- Conductor for one pole of a rising main: 100 A continuous at 35 °C ambient, at most 1.2 mΩ/m at 20 °C.
- Four stand side by side at 27 mm pitch. A 15.7 kA peak pushes neighbours apart; the supports are at most 120 mm apart.
- Copper end blades lap onto its flank and carry on 90 mm past each end. Their tips must be 1,990 mm apart.
- At three outlets a 0.6 mm copper contact wraps the front edge and both flanks, with 0.5 mm inside corner radii. Tap-off jaws need 5.2 mm over the outside of it.
- It warms to about 90 °C and must slide lengthwise through its supports, except at mid-length. There two aluminium stops, welded to one flank above and below an anchor, carry its weight and the push of a joint.
- A fitter lifts the finished length by hand, so weight counts.
- Quantity: 48,000 a year.

The tap-off sets the thickness: 5.2 mm less two 0.6 mm contact walls leaves 4 mm. The length is 1,990 − 2 × 90 = 1,810 mm.

Width and metal go together. In aluminium 6101-T6, 8 × 4 mm gives 0.030 / 32 = 0.94 mΩ/m, inside the limit. Copper at the limit needs only 14.6 mm², but that bar weighs 0.24 kg against 0.16 kg.

It would also be weaker. The peak gives 2×10⁻⁷ × 15,700² / 0.027 = 1.8 kN/m, or 2.2 N m at a support with 120 mm spans. Across 4 mm of thickness the aluminium sees about 100 MPa; the narrower copper bar would see about 225 MPa.

The bar is extruded and sawn square. It has no holes or notches, so no spot runs hotter than the rest and it slides freely through its supports on both sides of the anchor. The anchor's stops are welded on and take none of its section. The 0.5 mm edge radius matches the contacts' inside corners.

The part in build123d (millimetres):

```python
"""Bar."""

from build123d import *

LENGTH = 2000  # from joint to joint
BAR_T, BAR_W, BAR_R = 4, 8, 0.5
WELD_L = 14
BLADE_BACK = 5
BLADE_FLAT, BLADE_SHOULDER, BLADE_NECK = 70, 8, 26  # shoulder and neck
BLADE_L = BLADE_FLAT + BLADE_SHOULDER + BLADE_NECK
BAR_L = LENGTH - 2 * (BLADE_BACK + BLADE_L - WELD_L)

with BuildPart() as bar:
    with BuildSketch():
        RectangleRounded(BAR_T, BAR_W, BAR_R)
    extrude(amount=BAR_L / 2, both=True)

result = bar.part
```
